Where a heated lid hinges to a laboratory shaker, its sleeved bundle of four thin wires, about 3 mm thick, crosses close to the pins and flexes at every opening. We need 1,500 guards a year that hold the bundle against the lid's steel hinge plate, so that no pull reaches the heater, and shield it from fingers. On that plate, with heights measured from the pin axis, two M3 threaded standoffs 4.2 mm in diameter rise 3 mm from the surface on the centre line, at 6 and 27 mm; the bundle runs beside them, 6 mm off centre. The plate ends at 33 mm. With the lid shut, whatever reaches lower than 2 mm above the pin axis stands in a 26 mm wide notch in the housing, so the guard may be up to 25 mm wide.

The guard has to be a shallow tunnel that also grips. I fold a channel from 1 mm DC01 sheet, laser cut and powder coated.

Its inside height is 3 mm, the same as the standoffs. When the screws are tight the top rests on the standoffs, so the grip does not depend on how hard someone turns the screwdriver. But a bare 3 mm sleeve in a 3 mm gap is only touched, not squeezed, and a pull can reach the heater. So I ask the harness's designer for one turn of 0.5 mm silicone tape round the sleeve, where it lies under the guard: this brings it to 4 mm and gives 1 mm of squeeze.

At 23 mm wide, it leaves about 8 mm between the standoffs and each side wall. The sleeve lies there without being pinched by a screw, and could run on either side.

The channel is 32 mm long, from 1 mm above the pin axis to the plate's upper edge. It therefore holds the wires close to the axis, where the swing moves them least. Two 3.4 mm holes match the standoffs. The ends stay open for the cable.

The part in OpenSCAD (millimetres):

```openscad
// Cable cover.

$fn = 96;

M3_CLEAR = 3.4;
LEAF_TOP = 33;
COVER_W = 23;
COVER_H = 4;  // 3 inside, to squeeze the sleeve where tape makes it 4 thick
COVER_T = 1;
COVER_FOOT = 1;
COVER_SCREWS = [[0, 6], [0, 27]];

eps = 0.01;

// An upright rectangle on the x axis with its two top corners rounded.
module arch(width, height, radius) {
    hull() {
        translate([-width / 2, 0])
            square([width, height - radius]);
        for (side = [-1, 1])
            translate([side * (width / 2 - radius), height - radius])
                circle(r = radius);
    }
}

// The section of a strip that is bent over both top corners, open at the foot.
module bent_section(width, height, thickness, radius) {
    inner = width - 2 * thickness;
    difference() {
        arch(width, height, radius + thickness);
        arch(inner, height - thickness, radius);
        translate([-inner / 2, -eps])
            square([inner, 2 * eps]);
    }
}

difference() {
    translate([0, LEAF_TOP, 0])
        rotate([90, 0, 0])
            linear_extrude(height = LEAF_TOP - COVER_FOOT)
                bent_section(COVER_W, COVER_H, COVER_T, COVER_T);
    for (p = COVER_SCREWS)
        translate([p[0], p[1], -eps])
            cylinder(h = COVER_H + 2 * eps, d = M3_CLEAR);
}
```
